- To tension a short drive belt, a fitter has to raise a servo motor in small steps and hold it there while its plate is locked. This part is the fixed point he lifts from.
- It sits on the outer face of the 82 mm wide motor plate, held by two M4 screws 73 mm apart. They pass through upright slots, 4.5 mm wide, into the housing behind, so they stay still while the plate slides. They also clamp the plate.
- The motor's flange is 7.5 mm thick and lies against the same face. Its flat lower edge is 27 mm above the line of the screws, midway between them, and moves 2 mm up or down.
- Load: the belt pulls down with 200 N, and motor and plate weigh about 16 N.
- Adjustment is by hand key, from below.
- One per module, 500 modules a year.

A bar across the two M4 screws, with an M5 set screw standing upright in its middle, pushes the motor up by the edge of its flange. The screws are fixed in the housing, so the bar stays put while the plate slides.

The bar is 10 mm thick, which puts the M5 thread 5 mm from the plate. The screw's end then covers 2.5 to 7.5 mm and bears fully on the 7.5 mm flange.

At 9 mm high, the bar gives the M5 screw 9 mm of thread. With about 216 N in the middle of a 73 mm span, the bending moment is 216 x 73/4 = 3,940 N mm. Beside the thread 5 mm of width is left, so the stress is 3,940 / (5 x 9²/6) = 58 MPa, which is low for 6061-T6.

The rounded ends finish level with the plate's sides and bear on the metal round the slots, so these two screws need no washers. The bar is milled from flat stock, and the cross thread is cut in a jig.

CAD program (FreeCAD, mm):

```python
"""Jack bar, drawn lying down: y is up in use, z points away from the motor plate, and the origin is on the plate's face, midway between the M4 screws."""

import FreeCAD as App
import Part
from FreeCAD import Vector

LOCK_X = 36.5
BAR_T = 10
BAR_H = 9
SCREW = {3: (0.5, 3.4, 6.5, 3.5, 5.5, 2.5), 4: (0.7, 4.5, 8, 4.5, 7, 3), 5: (0.8, 5.5, 9.5, 5.5, 8.5, 4), 6: (1, 6.6, 11, 6.5, 10, 5)}
Y = Vector(0, 1, 0)
Z = Vector(0, 0, 1)


def holes(way, points, d, depth):
    return [Part.makeCylinder(d / 2, depth, p, way * -1) for p in points]


def bar_outline():
    r = BAR_H / 2
    a, b = Vector(-LOCK_X, -r, 0), Vector(LOCK_X, -r, 0)
    c, d = Vector(LOCK_X, r, 0), Vector(-LOCK_X, r, 0)
    return Part.Face(Part.Wire([
        Part.LineSegment(a, b).toShape(),
        Part.Arc(b, Vector(LOCK_X + r, 0, 0), c).toShape(),
        Part.LineSegment(c, d).toShape(),
        Part.Arc(d, Vector(-LOCK_X - r, 0, 0), a).toShape(),
    ]))


bar = bar_outline().extrude(Z * BAR_T)
bar = bar.cut(holes(Z, [Vector(s * LOCK_X, 0, BAR_T) for s in (-1, 1)], SCREW[4][1], BAR_T))
bar = bar.cut(holes(Y, [Vector(0, BAR_H / 2, BAR_T / 2)], 5, BAR_H))

result = bar
Part.show(result)
```
